This part holds a flooded electric motor in the middle of a boat's propeller nozzle. It works under water, in salt and silt.

Datum: shaft axis, at the forward bush's seat; distances run aft.

- Two flanged bushes, 7.08 mm outside to press into a 7 mm seat, and 6 mm long, at 0 and 30 mm, flanges outward. They must be in line.
- Stator: 10 mm bore, 20 mm long, from 8 to 28 mm. It is centred by shims while its adhesive sets.
- Propeller hub: 41 mm across, starts at 7 mm and turns.
- Nozzle: four pockets 8.4 mm wide, open inward, out to 43 mm radius, closed aft at 12 mm, at 60, 120, 240 and 300 degrees from the top. A 2.9 mm tapping screw enters each radially at 7 mm.
- Nose cone: 41 mm across, seated at -9 mm, two M3 screws 27 mm apart, at 90 and 270 degrees from the top.
- A 12 mm collar turns at -8 to -2 mm; its set screw needs a key.
- The motor's 6 mm lead passes at 12 mm radius, at the top.
- Thrust 50 N, torque 0.9 N·m. 40 a year.

Tube, hub and arms have to hold one axis, so they are one piece. Sintered nylon makes the shape without tools at 40 a year and does not corrode. Printing alone would not line up the bushes, so their 7 mm seat is reamed through in one pass.

The tube is 9.7 mm outside, which leaves 0.15 mm for the stator's adhesive. A 13 mm shoulder stops the stator at 8 mm. The hub's 41 mm ring continues the lines of nose cone and propeller, and ends 1 mm short of the turning hub.

Four arms of oval section, 13 × 5 mm at the root, lie edge-on to the flow. Each carries 12.5 N of thrust and 5.5 N from the torque about 20 mm out, under 7 MPa. Their 8 mm wide ends slide into the nozzle's pockets from ahead.

Two bosses hold inserts for the nose cone. One hole passes the lead, and a 5 mm hole in the ring admits the key.

CAD program (build123d, mm):

```python
"""Motor base."""

from math import cos, radians, sin
from build123d import *

INSERT_D = {3: 4, 4: 5, 5: 6}
HUB_D = 41
TUBE_D = 10
TUBE_L = 30
STATOR_BOND = 0.15
BUSH_D = 7
STATOR_AT = 8
COLLAR_L = 6
COLLAR_AT = -8.1
NOSE_AT = -9
NOSE_SCREW_R = 13.5
LEAD_R = 12
ARM_R, ARM_SCREW_AT, ARM_ANGLES = 43, 7, (60, 120, 240, 300)  # a driver passes under the hull to all four
BREAK = 0.3  # on the outer edge of the tube's aft end
LOW = (Align.CENTER, Align.CENTER, Align.MIN)
UP = Vector(0, 0, 1)


def peg(plane, d, start, end):
    """A round solid along a plane's normal."""
    return Solid.make_cylinder(d / 2, end - start, plane.offset(start))


def facing(point, way, across=None):
    way = Vector(way).normalized()
    across = Vector(across or ((1, 0, 0) if abs(way.X) < 0.9 else (0, 1, 0)))
    return Plane(point, x_dir=across - way * across.dot(way), z_dir=way)


def turned(points):
    """A solid of revolution about z from (radius, z) corners."""
    return Solid.revolve(Face(Wire.make_polygon([(r, 0, z) for r, z in points])), 360, Axis.Z)


def radial(angle, s, r=0):
    way = Vector(cos(radians(angle)), sin(radians(angle)))
    return facing(way * r + UP * s, way, UP)


seat = TUBE_D / 2 - STATOR_BOND
with BuildPart() as base:
    add(turned([(BUSH_D / 2, 0), (HUB_D / 2 - 2.5, 0), (HUB_D / 2 - 2.5, NOSE_AT), (HUB_D / 2, NOSE_AT), (HUB_D / 2, 6), (HUB_D / 2 - 2.5, 6), (HUB_D / 2 - 2.5, 3),
                (TUBE_D / 2 + 1.5, 3), (TUBE_D / 2 + 1.5, STATOR_AT), (seat, STATOR_AT), (seat, TUBE_L - BREAK), (seat - BREAK, TUBE_L), (BUSH_D / 2, TUBE_L)]))
    for angle in ARM_ANGLES:
        with BuildSketch(radial(angle, -1.5, HUB_D / 2 - 1.5)):
            Ellipse(6.5, 2.5)
        with BuildSketch(radial(angle, ARM_SCREW_AT, ARM_R - 8)):
            Ellipse(4.5, 2.5)
        loft()
        with Locations(Rot(0, 0, angle) * Pos(ARM_R - 4.6, 0, 2)):
            Box(9, 8, 10, align=LOW)
        add(peg(radial(angle, ARM_SCREW_AT), 2.3, ARM_R - 8, ARM_R), mode=Mode.SUBTRACT)
    with Locations((0, NOSE_SCREW_R + 1, NOSE_AT), (0, -NOSE_SCREW_R - 1, NOSE_AT)):
        Cylinder(5, -NOSE_AT, align=LOW)
    with Locations((0, NOSE_SCREW_R, NOSE_AT), (0, -NOSE_SCREW_R, NOSE_AT)):
        Cylinder(INSERT_D[3] / 2, 8, align=LOW, mode=Mode.SUBTRACT)
    add(peg(Plane((LEAD_R, 0, 0)), 7.5, -1, 4), mode=Mode.SUBTRACT)
    add(peg(radial(180, COLLAR_AT + COLLAR_L / 2), 5, 10, 25), mode=Mode.SUBTRACT)  # way for the set screw's key

result = base.part
```
